On a glue dispensing head, the valve stands above a turning nozzle. It needs a bracket that ties it to the plate behind, and that also holds the nozzle's home sensor.

Datum: nozzle axis, on the head's floor; x right, y back, z up.
- Back plate: face at y = 64, M5 threads at x = -7, z = 56 and 118.
- Valve: it hangs on two rubber mounts that seat on the plane y = 35, at x = ±14, z = 82. Each has an M4 stud 10 long.
- Sensor: on the same plane, M3 screws at x = 0, z = 11 and 30, reaching 6 mm in.
- Hoses and leads run to the back plate between x = 9.5 and 20.5, at z = 3 to 30 and 98 to 146. Keep that way free.
- A motor lead crosses the floor, up to z = 5.5.

Valve and union weigh 0.5 kg and see 31 m/s². Glue drips are wiped off with solvent. One a machine, 120 a year.

The load is only 0.5 x 31 = 16 N, so the neighbours' places shape this piece and strength doesn't.

It is a 6061 block, 29 deep, which fills the gap from the back plate to the mounts' plane. The main column runs from x = -22 to 8, so it stops short of the hoses. Only the right-hand mount lies beyond that. A wing 24 high reaches out to x = 22 for it, between z = 70 and 94, below the upper hoses and above the lower leads.

The column starts at z = 6, which lets the motor lead pass underneath, and ends at 135.

The M5 heads sink 17 mm into the front, which leaves 12 mm under them and keeps the face clear for valve and sensor. The M4 threads are 12 deep for the 10 mm studs, and the M3 threads 8 deep.

It is milled and anodised, so it wipes clean.

The model, in build123d:

```python
"""Valve bracket."""

from typing import NamedTuple
from build123d import *

UP = (0, 0, 1)
FRONT = (0, -1, 0)
BOTH = (-1, 1)


def about(size, middle=0):
    return middle - size / 2, middle + size / 2


THIN = 1.21
HEAD_BACK = 74
HEAD_PLATE_T = 10
HEAD_FRONT = HEAD_BACK - HEAD_PLATE_T
VALVE_W = 40
VALVE_HOLES = (28, 82)
MOUNT_H = 15
MOUNT_STUD = 10
BRACKET_X, BRACKET_Z, BRACKET_FRONT, BRACKET_WING = (-22, 8), (6, 135), VALVE_W / 2 + MOUNT_H, (70, 94)
SPINDLE_FLANGE = (25, 17, 20)
VANE_Z = SPINDLE_FLANGE[2]
VANE_T = THIN
PITCH = {3: 0.5, 4: 0.7, 5: 0.8, 6: 1, 8: 1.25, 20: 2.5}
CORE = {3: 2.5, 4: 3.3, 5: 4.2, 6: 5, 8: 6.8, 20: 17.5}
CLEAR = {3: 3.4, 4: 4.5, 5: 5.5, 6: 6.6, 8: 9}
COUNTERBORE = {3: 6.2, 4: 7.8, 5: 9.5, 6: 11, 8: 14.5}


class Screws(NamedTuple):
    """A set of screws: each seat is the place under a head, and grip is what lies between it and the thread."""
    m: int
    length: float
    grip: float
    seats: list
    head: str = "Cap"

    def into(self, frame):
        return self._replace(seats=[frame.inverse() * s for s in self.seats])

    def out_of(self, frame):
        return self._replace(seats=[frame * s for s in self.seats])


def facing(way, points):
    return [Location(Plane(p, z_dir=way)) for p in points]


def sensor_screws(places, pitch, grip, length):
    return Screws(3, length, grip, [p * Pos(s * pitch / 2, 0, grip) for p in places for s in BOTH], "Button")


BRACKET_SCREWS = Screws(5, 20, 12, facing(FRONT, [(sum(BRACKET_X) / 2, HEAD_FRONT - 12, z) for z in (56, 118)]))
MOUNTS = facing(FRONT, [(x, BRACKET_FRONT, VALVE_HOLES[1]) for x in about(VALVE_HOLES[0])])
R_SENSOR = Location(Plane((0, BRACKET_FRONT, VANE_Z + VANE_T / 2), UP, FRONT))
R_SENSOR_SCREWS = sensor_screws([R_SENSOR], 19, 6, 12)
CUT = Mode.SUBTRACT
UNDER = (Align.CENTER, Align.CENTER, Align.MAX)


def block(x, y, z, mode=Mode.ADD):
    with Locations((min(x), min(y), min(z))):
        Box(abs(x[1] - x[0]), abs(y[1] - y[0]), abs(z[1] - z[0]), align=Align.MIN, mode=mode)


def drill(seats, d, depth, start=0):
    with Locations(*[s * Pos(0, 0, -start) for s in seats]):
        Cylinder(d / 2, depth, align=UNDER, mode=CUT)


def clearance(s, sink=0):
    drill(s.seats, CLEAR[s.m], s.grip)
    if sink:
        drill(s.seats, COUNTERBORE[s.m], sink, -sink)


def tap(s, through=None):
    """The thread for a set of screws: through a wall, or blind with its core drilled on."""
    depth = through or s.length - s.grip + 2
    drill(s.seats, s.m, depth, s.grip)
    if not through:
        drill(s.seats, CORE[s.m], depth + 3 * PITCH[s.m], s.grip)


with BuildPart() as bracket:
    block(BRACKET_X, (BRACKET_FRONT, HEAD_FRONT), BRACKET_Z)
    block((BRACKET_X[1], -BRACKET_X[0]), (BRACKET_FRONT, HEAD_FRONT), BRACKET_WING)
    clearance(BRACKET_SCREWS, 20)
    tap(Screws(4, MOUNT_STUD, 0, MOUNTS))
    tap(R_SENSOR_SCREWS)

result = bracket.part
```
